- Carries a pinion on the output of a worm reducer that rolls a heavy ring.
- Reducer: hollow shaft, bore 25 H7, 112 long, with a keyway for an 8 × 7 key.
- Pinion: bore 25 H7, 30 long in all, the same keyway; it butts against the hollow shaft. Its teeth, of pitch radius 45, are centred 18 beyond that joint.
- End washers with M8 screws must clamp both hubs together from outside.
- Torque: 109 N m running, 148 N m peak, in both directions.
- Slow turning, dusty hall; it must come apart for service.
- 12 a year.

At 148 N m the teeth push with 3.5 kN, 18 mm out from the reducer, which bends the shaft with 63 N m. With the keyway taken off the section, bending and torsion each come to about 50 N/mm². C45 bright bar bears that easily.

The diameter is ground to 24.96, a sliding fit that can be drawn out again. The length is 140 against 142 for the two hubs, so the washers bear on the hubs and not on the shaft. Both ends are tapped M8, 18 deep.

One milled keyway, 8 wide, 4 deep and 90 long, serves both hubs, so they can't be out of step. The key has 23 mm of straight flank in the pinion: 11.8 kN/(23 × 3) = 172 N/mm² at the peak.

The part in build123d (millimetres):

```python
"""Pinion shaft, along z from its end in the reducer, which lies 1 inside the hollow shaft; the two hubs meet at z = 111."""

import math
from functools import cache
from build123d import *

PITCH = {4: 0.7, 5: 0.8, 6: 1, 8: 1.25, 10: 1.5, 12: 1.75, 16: 2}
LEAD = 0.5  # lead-in chamfer of bores, spigots and shaft ends
SLIP = 0.04
KEY_W = 8
KEY_H = 7
KEY_SUNK = 4
SHAFT_D = 25
PINION_FACE = 24
PINION_HUB_L = 6
WORM_HUB_L = 112
PINION_SHAFT_L = WORM_HUB_L + PINION_HUB_L + PINION_FACE - 2
PINION_KEY_AT, PINION_KEY_L = 93, 90  # one key for worm wheel and pinion
UP = (0, 0, 1)
DOWN = (0, 0, -1)
EAST = (1, 0, 0)
NORTH = (0, 1, 0)
LOW = (Align.CENTER, Align.CENTER, Align.MIN)
CUT = Mode.SUBTRACT


def at(origin, z=UP, x=None):
    """The place whose own z, and x if it matters, point the given ways."""
    return Plane(origin, x_dir=x or (NORTH if abs(z[0]) > 0.9 else EAST), z_dir=z).location


def revolved(*profile):
    """The solid of revolution of points (r, z) about z."""
    with BuildPart(mode=Mode.PRIVATE) as solid:
        with BuildSketch(Plane.XZ):
            Polygon(*profile, align=None)
        revolve(axis=Axis.Z)
    return solid.part


def tap_drill(d):
    return round(d - PITCH[d] + 0.001, 1)


@cache
def blind_thread(d, depth, pitch=None):
    """The room of a blind tapped hole under z = 0: thread, drilled run-out and point."""
    r, floor = (d - pitch if pitch else tap_drill(d)) / 2, depth + 3 * (pitch or PITCH[d])
    return revolved((0, 0), (d / 2, 0), (d / 2, -depth), (r, -depth), (r, -floor), (0, -floor - r * math.tan(math.radians(20))))


def rod(d, length, thread, depth, both=True):
    """Ground shafting along z, with tapped ends."""
    with BuildPart() as shaft:
        Cylinder(d / 2, length, align=LOW)
        chamfer(shaft.edges().filter_by(GeomType.CIRCLE), LEAD)
        with Locations(*[at((0, 0, 0), DOWN), at((0, 0, length))][:1 + both]):
            add(blind_thread(thread, depth), mode=CUT)
    return shaft.part


@cache
def make_pinion_shaft():
    with BuildPart() as shaft:
        add(rod(SHAFT_D - SLIP, PINION_SHAFT_L, 8, 18))
        with BuildSketch(Plane.YZ.offset(SHAFT_D / 2 - KEY_SUNK)):
            with Locations((0, PINION_KEY_AT)):
                SlotOverall(PINION_KEY_L, KEY_W, rotation=90)  # DIN 6885
        extrude(amount=KEY_H, mode=CUT)
    return shaft.part


result = make_pinion_shaft()
```
